Left wall and top of a plug-in power supply's case, which carry its main board. Positions are from the front end (y), the centreline (x, right positive) and the case's underside (z), in mm.

- Case 60 wide, 112 high, 260 long. A 1.2 floor passes under the wall. The separate right wall's lip lies under the top, with a slot 3.8 wide at x 25, y 81.
- Board underside at x -24, on M3 screws at y/z 19/104.25, 15/7.75, 39/47.25 and 127/60.25.
- M3 screws through the wall at y 4.5, z 13.5 and 98.5; y 254.5, z 7.5 and 104.5; earth at y 244, z 71.75.
- M3 screws through the top at x/y -7/38, -7/98, -7/118, 16.5/134 and ±17.5/254.5.
- Access from above to trimmers at x 12, y 47 and 72.5, and to a 4 mm thermometer well at x 16.5, y 97.
- Outside flush; at most 160 g; no welding or paint; 20,000 a year.

The mass limit picks the material. The L has about 44,000 mm² of sheet: 142 g in 1.2 mm 5052 aluminium, about 345 g in 1 mm steel. Left bare, it needs no paint. At 20,000 a year a progressive die pierces and folds it, with an inside bend radius of one thickness, 1.2 mm.

Wall and top are one fold, so the right side stays open for the board. Screw holes are countersunk to 5.5 mm for undercut heads 1 mm high, which end within the sheet. The board's standoffs are clinched into 4.2 mm holes, since welding is out, and their hexagons sit flush outside.

The top has two 4.5 x 8 mm windows over the trimmers and a 5 mm hole over the thermometer well. A half-sheared peg, 3 mm across and 0.4 mm high, slides into the lip's slot and locates the other half. There is a second such peg, and a 2 mm notch at the wall's foot. Long cut edges are broken by 0.25 mm.

The model, in CadQuery:

```python
"""Chassis. z is from the front bezel's lower edge, 10.25 below the case's underside."""

import cadquery as cq

WIDTH, LENGTH, HEIGHT, BEZEL_H = 60, 260, 112, 132.5  # a 3U panel is 3 x 44.45 - 0.8 high at most
MID = BEZEL_H / 2
SHEET = 1.2
EDGE_BREAK = 0.25  # on the skin's cut edges, which are brushed
SIDE, TOP, FLOOR = WIDTH / 2, MID + HEIGHT / 2, MID - HEIGHT / 2
IN_X = SIDE - SHEET
NOTCH_Y, NOTCH = 12.5, 2
WINDOWS, WINDOW = [(12, 47), (12, 72.5)], (4.5, 8)  # over the two trimmers
PROBE, PROBE_D = (16, 97), 5
PEGS, PEG_D, PEG_H = [(25, 81), (2.5, 70.5)], 3, 0.4
STANDOFFS = [(19, 114.5), (15, 18), (39, 57.5), (127, 70.5)]
STANDOFF_D = 4.2
STANDOFF_HEX = 4.8
STANDOFF_HEAD = 0.2
EARTH = (244, 82)
CSK_D = 5.5
CSK_HOLE = 3.8
BRACKET_Y = 32.5
COLLAR_AT = 5.5
SCREW_X = 17.5
SCREW_Z = 48.5
RIB_X = (-7, 16.5)
TOP_SCREWS = [(RIB_X[0], 98), (RIB_X[0], 118), (RIB_X[1], 134)]
LUG_Y = 4.5
LUG_Z = 42.5
BEZEL_SCREWS = [(LUG_Y, MID + k * LUG_Z) for k in (1, -1)]
REAR_SCREWS = [(LENGTH - COLLAR_AT, MID + k * SCREW_Z) for k in (1, -1)]
END_SCREWS = [(RIB_X[0], BRACKET_Y + COLLAR_AT), (-SCREW_X, LENGTH - COLLAR_AT), (SCREW_X, LENGTH - COLLAR_AT)]
LEFT_HOLES = BEZEL_SCREWS + REAR_SCREWS
TOP_HOLES = END_SCREWS + TOP_SCREWS


def on_left(body, spots):
    plane = cq.Workplane("ZY", origin=(-SIDE, 0, 0))
    return body.copyWorkplane(plane).pushPoints([(z, y) for y, z in spots])


def on_top(body, spots):
    return body.copyWorkplane(cq.Workplane("XY", origin=(0, 0, TOP))).pushPoints(spots)


def cut_edges(skin):
    """The long edges of the faces that are one sheet wide."""

    def at_bend(edge):
        return edge.Length() > LENGTH - SHEET and edge.Center().x < 0

    return skin.edges().filter(lambda edge: edge.Length() > 1.5 * SHEET and not at_bend(edge))


chassis = (
    cq.Workplane("XZ")
    .moveTo(-SIDE, FLOOR + SHEET)
    .lineTo(-SIDE, TOP - 2 * SHEET)
    .tangentArcPoint((2 * SHEET, 2 * SHEET))
    .lineTo(SIDE, TOP)
    .lineTo(SIDE, TOP - SHEET)
    .lineTo(-IN_X + SHEET, TOP - SHEET)
    .tangentArcPoint((-SHEET, -SHEET))
    .lineTo(-IN_X, FLOOR + SHEET)
    .close()
    .extrude(-LENGTH)
)
chassis = chassis.cut(
    cq.Workplane("XY", origin=(-SIDE, NOTCH_Y, FLOOR + SHEET)).box(2 * SHEET, NOTCH, 2 * NOTCH)
)
chassis = on_top(chassis, WINDOWS).rect(*WINDOW).cutBlind(-SHEET)
chassis = on_top(chassis, [PROBE]).hole(PROBE_D)
chassis = cut_edges(chassis).chamfer(EDGE_BREAK)

chassis = on_left(chassis, LEFT_HOLES + [EARTH]).cskHole(CSK_HOLE, CSK_D, 90)
chassis = on_top(chassis, TOP_HOLES).cskHole(CSK_HOLE, CSK_D, 90)
chassis = on_left(chassis, STANDOFFS).hole(STANDOFF_D)
chassis = chassis.cut(
    cq.Workplane("YZ", origin=(-SIDE, 0, 0))
    .pushPoints(STANDOFFS)  # the standoffs press these themselves
    .polygon(6, STANDOFF_HEX, circumscribed=True)
    .extrude(STANDOFF_HEAD)
)

# half-sheared
chassis = on_top(chassis, PEGS).circle(PEG_D / 2).extrude(-(SHEET + PEG_H))
chassis = on_top(chassis, PEGS).hole(PEG_D, PEG_H)

result = chassis
```
